Design the plate that hinges a drop-down cabinet door. One is fixed upright on the door's inner face at each end, and the same part must serve both: 400 a year.

All sizes are from the pivot axis, with the door shut.

- **Door:** its inner face lies 8.5 mm in front; the door reaches from 28 mm below to 588 mm above.
- **Pivot and brake pin:** shoulder screws with M5 threads, the pin 110 mm straight behind the pivot. The pin runs in a fixed track and stops the door at 80°. A disc spring pulls on it with 150 N.
- **Spring post:** held by an M6 screw through the plate, at 75 mm radius, 5° above the line to the pin.
- **Obstacles:** a fixed cross rib, 32 to 36 mm behind, with its top 7.5 mm below the axis; latches from 448 mm above.

The door weighs about 17 kg. Open, it turns with 47 N m, which the pins must hold if the springs fail.

The plate has to join a tall, thin door to three points close behind its foot, so it has a triangular foot that reaches 120 mm behind the pivot, and an arm up the door. I cut it by laser from 6 mm S235, tap it and weld it to the door. Being flat with through holes, it fits either end.

The thickness gives each M5 thread 6/0.8 = 7.5 turns. With failed springs each pin holds 47/2/0.11 = 214 N.

The arm ends 440 mm up, below the latches. It tapers from 28 to 12 mm, since the moment falls toward its tip. At the 28 mm section, half of the door beyond it gives 62 N × 229 mm = 14.2 N m. Even without the door sheet's help that is 14,200/(6 × 28²/6) = 18 N/mm². A 60 mm radius leads into the foot.

The lower edge lies 6.5 mm under the axis. It clears the cross rib by 1 mm and leaves 4 mm of metal under the pivot's thread.

The model, in OpenSCAD:

```openscad
// Door stay.

$fn = 180;

SKIN = 1.5;
CLEAR_6 = 6.6;
PIVOT_Y = 10;
STAY_R = 110;
CHEEK_PLATE = 6;
STAY_HEEL = 6.5;         // under the pivot
STAY_TOE = [10, 12];     // beyond and above the pin
STAY_WAIST = [28, 130];  // depth and height of the arm that stiffens the open door
STAY_TOP = [12, 440];
SPRING_R = 75;
SPRING_ANGLE = 5;

face = SKIN - PIVOT_Y;
toe = STAY_R + STAY_TOE[0];

function unit(v) = v / norm(v);
function polar(radius, angle) = radius * [cos(angle), sin(angle)];

// The points that round the corner at here, between its neighbours.
function knee(before, here, after, radius) =
    let (
        back = unit(before - here),
        ahead = unit(after - here),
        half = acos(back * ahead) / 2,
        centre = here + unit(back + ahead) * radius / sin(half),
        start = here + back * radius / tan(half) - centre,
        turn = sign(back[1] * ahead[0] - back[0] * ahead[1]) * (180 - 2 * half),
        steps = ceil($fn * abs(turn) / 360),
        first = atan2(start[1], start[0])
    )
    [for (i = [0 : steps]) centre + polar(radius, first + turn * i / steps)];

// A closed outline of corners [u, v, radius]; radius 0 leaves a corner sharp.
module outline(corners) {
    n = len(corners);
    points = [for (c = corners) [c[0], c[1]]];
    polygon([
        for (k = [0 : n - 1])
            each corners[k][2] > 0
                ? knee(points[(k + n - 1) % n], points[k], points[(k + 1) % n], corners[k][2])
                : [points[k]]
    ]);
}

module stay() {
    rotate([90, 0, 90])
        linear_extrude(CHEEK_PLATE, center = true)
            difference() {
                outline([
                    [face, -STAY_HEEL, 6],
                    [toe, -STAY_HEEL, 5],
                    [toe, STAY_TOE[1], 5],
                    [face + STAY_WAIST[0], STAY_WAIST[1], 60],
                    [face + STAY_TOP[0], STAY_TOP[1], 5],
                    [face, STAY_TOP[1], 0]
                ]);
                for (y = [0, STAY_R])
                    translate([y, 0]) circle(d = 5);
                translate(polar(SPRING_R, SPRING_ANGLE)) circle(d = CLEAR_6);
            }
}

stay();
```
